Lid over the sloping front of a tractor's console, opened by hand for service. Coordinates lie in the slope: x from the middle, y up from its foot.
- Opening to cover: corners (±118, 34), (±155, 66), (±232, 291), (±217, 376).
- Foam seal round it, 4 mm thick, to be pressed to 3 mm.
- The slope is 178 mm to each side at y 22 and 275 mm at y 292.
- Two hinges turn about y 398.5. Their M4 leaf screws sit at x ±167.5 and ±192.5, y 386, and need a thread in the lid.
- Two 4 mm quarter-turn studs at (±149, 35) accept up to 2.5 mm of lid and paint.
- A steel rib for the stay joins the underside at x −136, y 70 to 365.
- Opens 100°. Dust must stay out.
- 40 needed yearly.

The studs decide the thickness: 2 mm sheet with paint on both faces still fits their 2.5 mm. S235 lets the stay's rib be welded on, and that rib stiffens the thin sheet lengthwise. The lid weighs 0.161 m² × 2 mm × 7.85 = 2.5 kg, which is easy to lift with one hand.

The outline is a flat hexagon, laser cut, 502 mm at its widest and 375 mm up the slope. It follows the opening with a lap of about 12 mm at the foot, 21 mm at the top and 18 mm along the sides, which is the land for the foam. The corners are rounded to 4 mm, since hands take hold of them.

Two millimetres are too thin for a good M4 thread. The four hinge holes are therefore 5.4 mm, for nuts clinched in from behind. The stud holes are 4.3 mm.

CAD program (FreeCAD, mm):

```python
"""Hatch."""

import FreeCAD as App
import Part
from FreeCAD import Vector

CLINCH = {4: (5.4, 7.9, 2), 6: (8.7, 11, 4)}  # shank, body, height
HATCH = [(159, 22), (251, 292), (232, 397)]
HATCH_T = 2
HINGE_X = 180
HINGE_Y = 398.5
HINGE_SCREWS = 25
STUD_AT = (149, 35)
SIDES = (1, -1)


def both_sides(points):
    return [*points, *((-x, y) for x, y in reversed(points))]


def pair(x, at=(0, 0)):
    return [(at[0] + side * x, at[1]) for side in SIDES]


def circles(points, d):
    """Holes through the hatch."""
    return [Part.makeCylinder(d / 2, HATCH_T + 2, Vector(x, y, -1)) for x, y in points]


LEAF_SCREWS = [p for side in SIDES for p in pair(HINGE_SCREWS / 2, (side * HINGE_X, HINGE_Y - HINGE_SCREWS / 2))]
STUDS = pair(STUD_AT[0], (0, STUD_AT[1]))

corners = [Vector(x, y, 0) for x, y in both_sides(HATCH)]
face = Part.Face(Part.makePolygon(corners + corners[:1]))
hatch = face.extrude(Vector(0, 0, HATCH_T))
hatch = hatch.makeFillet(4, [e for e in hatch.Edges if abs(e.CenterOfMass.z - HATCH_T / 2) < 0.01])
hatch = hatch.cut(circles(LEAF_SCREWS, CLINCH[4][0]) + circles(STUDS, 4.3))

result = hatch
Part.show(result)
```
